A portable power station's lid closes on a sponge seal, and this latch holds it down. Sizes are from the latch's pivot axis; "out" is away from the case wall.

- It turns on a 4 mm steel pin on the lid, held in ribs with 52 mm clear between them.
- It catches a ledge on the base, 46 mm wide. The ledge's downturned lip lies 2.5 to 5.5 mm out from the axis, with its underside 30 mm below.
- The lid's rim, from 12 to 21 mm below the axis, stands 1 mm out at its foot and leans back to 0.8 mm at its top; it may serve as a stop. The wall is 7 mm behind the axis.
- The unsqueezed seal holds the lid 1.5 mm high; the latch must pull it down.
- Shut, it carries about 50 N and must stay shut in transport without a spring.
- One finger opens it.
- It stays within the guards, which end 18 mm out at 21 mm below the axis and lean back to 16.75 mm at 69 mm below.
- Outdoors, −10 to 40 °C; 4,800 a year.

The seal itself can keep the latch shut. The hook bears on the lip about 3 mm outside the pin, so the lid's push turns it toward the wall, and a 3 mm thick finger stops it on the lid's rim.

A ramp runs on from the hook, 8 mm long and 3 mm deep. It gets under the lip while the lid is still 1.5 mm high and draws it down.

The plate is 50 mm wide and 3 mm thick in the middle; the draft thins it to 2.5 mm at its ends, which leaves a section modulus of 59 mm³. With 50 N about 11 mm from its middle, it sees 50 × 11 / 59 mm³ = 9 MPa, little for glass-filled nylon. Below the hook a 36 mm tab gives the finger its lever. It runs straight down, 16 mm out, and so ends 0.75 mm inside the guards; leaning out by 1 mm, its tip would stand about 0.2 mm proud of them. The finger still has 20 mm between tab and wall.

All of this is one profile along the pin, so a simple injection mould opens along the pin without slides, with 0.55° of draft. The bore is 4.15 mm in the middle and widens toward both ends, where the core pins draw out.

The part in build123d (millimetres):

```python
"""Latch. About its pin; X points out of the wall. The hook bears outside the pin, so the seal's push holds it shut, with its finger on the lid's rim."""

from math import radians, tan
from build123d import *

AFT = (0, -1, 0)
DRAFT, LEAST_DRAFT = 1.5, 0.55
RIM_W = 8
RIM_H = 9
GUARD_H = 25
PIN_D = 4
LATCH_OUT = 7
LATCH_Z = 21
LATCH_W = 50
LATCH_T = 3
LATCH_TAIL = -48
LATCH_KNEE = -15
LATCH_RAMP, LATCH_DRAW = 8, 3  # the ramp draws the lid onto its seal


def lean(depth, angle=DRAFT):
    """How far a drafted wall falls back over that depth."""
    return abs(depth) * tan(radians(angle))


def outline(points, plane=Plane.XY):
    """A face through corners (u, v) or (u, v, radius)."""
    with BuildSketch() as sketch:
        Polygon(*[p[:2] for p in points], align=None)
        for u, v, radius in (p for p in points if len(p) > 2):
            fillet(sketch.vertices().sort_by_distance((u, v, 0))[0], radius)
    return plane * sketch.face()


def pegs(points, way, d, length, taper=0):
    """Round bars that start at the points and run that way."""
    planes = [Plane(Vector(*p), z_dir=way) for p in points]
    if taper:
        return [Solid.make_cone(d / 2, d / 2 - lean(length, taper), length, plane) for plane in planes]
    return [Solid.make_cylinder(d / 2, length, plane) for plane in planes]


def cut(shapes):
    add(shapes, mode=Mode.SUBTRACT)


def drill(points, way, d, depth, taper=0):
    cut(pegs(points, way, d, depth, taper))


face, hook, tail, barrel = GUARD_H - 2 - LATCH_OUT, -RIM_H - LATCH_Z, LATCH_TAIL - LATCH_Z, PIN_D / 2 + 3
back, tip, finger = face - LATCH_T, RIM_W + 0.7 - LATCH_OUT, RIM_W - LATCH_OUT - 0.15
with BuildPart() as latch:
    with BuildSketch(Plane.XZ):
        add(outline([(-barrel, barrel, barrel - 0.1), (-barrel, -barrel, barrel - 0.1), (finger, -barrel), (finger, LATCH_KNEE + 0.5, 1), (finger + LATCH_T, LATCH_KNEE + 0.5, 1),
                     (barrel, -1, 1.5), (back, -barrel - 5, 5), (back, hook, 0.4), (tip, hook, 2), (tip - LATCH_RAMP, hook - LATCH_DRAW, 0.5),
                     (tip - LATCH_RAMP, hook - LATCH_DRAW - 1.3, 0.5), (tip + 1, hook - LATCH_T, 6), (back, hook - LATCH_T, 1), (back, tail, 1), (face, tail, 1), (face, -barrel - 4, 8), (barrel - 2, barrel, 4)]))
    extrude(amount=LATCH_W / 2, taper=LEAST_DRAFT)
    drill([(0, 0, 0)], AFT, PIN_D + 0.15, LATCH_W / 2, -LEAST_DRAFT)
    mirror(about=Plane.XZ)

result = latch.part
```
